We need the sealing lip of an airlock valve's rotor. There are eight per rotor, so 1200 a year and as many spares as we can sell.

From the shaft's axis and the middle of the rotor's width:
- It must touch a drum of 247 mm bore radius, end walls 140.1 mm each side, and the 55 mm shaft.
- A steel blade backs it, 210 mm wide and out to radius 208; a cover plate clamps it from the front.
- Ten M6 bolts pass through: at radii 191 and 141, 37 and 89 mm each side; at radius 91, 89 mm each side.
- A 6 mm web in the middle plane crosses the lip's place, from radius 45 to 160. The lip is fitted from outside, after welding.

The rotor, its bolts and the drum may together be 2.5 mm out at the tip. Lumps of 30 mm must pass. The material is abrasive, slightly oily and up to 60 °C; speed is 21 rpm.

Touching an unmachined drum while letting lumps by calls for rubber: NBR for the oil, 10 mm thick, of 50 Shore A. Some 42 mm stands free beyond the blade's tip and 37 mm at each side. That margin folds back over a lump and springs out again.

The lip is cut oversize, so that its own elasticity presses it on. It reaches radius 250, 3 mm more than the drum, and is 283.2 mm wide, 1.5 mm over at each side. The root is 0.5 mm over at the shaft.

The bolt holes are 6.5 mm, because the bolts centre the lip. Their 0.25 mm of play brings the total to 2.75 mm and leaves 0.25 mm of contact at worst.

A 16 mm slot, open at the root and ending at radius 172, lets the lip slide in past the web. One stroke of a steel-rule die cuts everything.

CAD program (FreeCAD, mm):

```python
"""Wiper: the sealing lip. x runs along the shaft from the middle of the rotor's width, y outward from the shaft's axis, which lies at z = 5, halfway through the rubber."""

import FreeCAD as App
import Part
from FreeCAD import Vector

DRUM_R = 247
DRUM_W = 138
RING_W, RING_T = 136, 5  # from the drum's middle to its open end, and the thickness of the ring welded on there
GASKET_FITTED = 1.2
SIDE_SHIFT = RING_W + RING_T + GASKET_FITTED - DRUM_W  # how much further out the bolted end wall lies than the welded one
SHAFT_D = 55
WIPER_T = 10
WIPER_TIP, WIPER_W, WIPER_ROOT = DRUM_R + 3, DRUM_W + SIDE_SHIFT / 2 + 1.5, SHAFT_D / 2 - 0.5  # oversize, so that every edge presses
WIPER_HOLE = 6.5  # close on the bolts, which centre the wiper
WEB_TIP = 160
WEB_SLOT, WEB_SLOT_END = 16, WEB_TIP + 12
BOLT_ROWS = {191: (89, 37), 141: (89, 37), 91: (89,)}  # radius: places each side of the middle
WIPER_BOLTS = [(side * x, r) for r, xs in BOLT_ROWS.items() for x in xs for side in (-1, 1)]
half_width = WIPER_W
root = WIPER_ROOT
tip = WIPER_TIP
t = WIPER_T
hole = WIPER_HOLE

slot_r = WEB_SLOT / 2
slot_y = WEB_SLOT_END - slot_r
outline = Part.makePolygon([
    Vector(slot_r, slot_y, 0),
    Vector(slot_r, root, 0),
    Vector(half_width, root, 0),
    Vector(half_width, tip, 0),
    Vector(-half_width, tip, 0),
    Vector(-half_width, root, 0),
    Vector(-slot_r, root, 0),
    Vector(-slot_r, slot_y, 0),
])
slot_end = Part.Arc(Vector(-slot_r, slot_y, 0), Vector(0, WEB_SLOT_END, 0), Vector(slot_r, slot_y, 0))
leaf = Part.Face(Part.Wire(outline.Edges + [slot_end.toShape()])).extrude(Vector(0, 0, t))
leaf = leaf.cut([Part.makeCylinder(hole / 2, t + 2, Vector(x, y, -1)) for x, y in WIPER_BOLTS])

result = leaf
Part.show(result)
```
